A sheet hood over a shaft coupling needs a wall at its motor end, and has to be lifted straight up with the motor in place. The hood is an arch of 233 mm outer radius about the shaft, with straight legs; the stand below it has its top face 228 mm under the axis. The motor's flat end shield, 326 mm in diameter, is 9.5 mm beyond the hood's edge, and a bearing cap of 142 mm diameter projects from it through the wall. A fixed sill, 306 mm wide and 125 mm high, stands on the stand just inside. Nobody may reach the coupling. Outdoor use; 40 a year.

The wall has to pass a shaft and bearing cap as it lifts, so its opening runs out at the bottom: a half round of 133 mm radius with straight sides down to the lower edge. The cap's 142 mm passes easily through the 266 mm slot.

Neighbours close what that leaves open. The motor's 326 mm shield overlaps the round part by 30 mm all round, 6.5 mm behind the plate. The sill overlaps the slot by 20 mm on each side. Between shield and sill a corner of about 7 x 9 mm stays open on each side, too small for a finger.

The outline follows the hood's outer radius of 233 mm, for a weld along the edge. The legs end 226 mm below the axis, 2 mm above the stand, so the hood hangs on its own fixings and doesn't stand on this plate. It is a flat laser-cut piece of 3.04 mm S235.

CAD program (build123d, mm):

```python
"""Hood end. Slotted, so that the hood drops over the motor's shaft."""

from build123d import *

MOTOR_H = 180
MOTOR_PAD = (60, 340, 48)  # width, length and height of the pads that raise the motor off the stand
STAND_DROP = MOTOR_H + MOTOR_PAD[2]
STAND_W = 460
HOOD_T = 3.04
HOOD_EYE, HOOD_GAP = 266, 2  # the motor's end shield shuts the eye


def arch(radius, leg):
    """A half round about the origin on straight sides that reach down by leg."""
    with BuildSketch() as outline:
        with BuildLine():
            crown = CenterArc((0, 0), radius, 0, 180)
            Polyline(crown @ 1, (-radius, -leg), (radius, -leg), crown @ 0)
        make_face()
    return outline.sketch


with BuildPart() as part:
    with BuildSketch():
        add(arch(STAND_W / 2 + HOOD_T, STAND_DROP - HOOD_GAP))
        add(arch(HOOD_EYE / 2, STAND_DROP), mode=Mode.SUBTRACT)
    extrude(amount=HOOD_T)

result = part.part
```
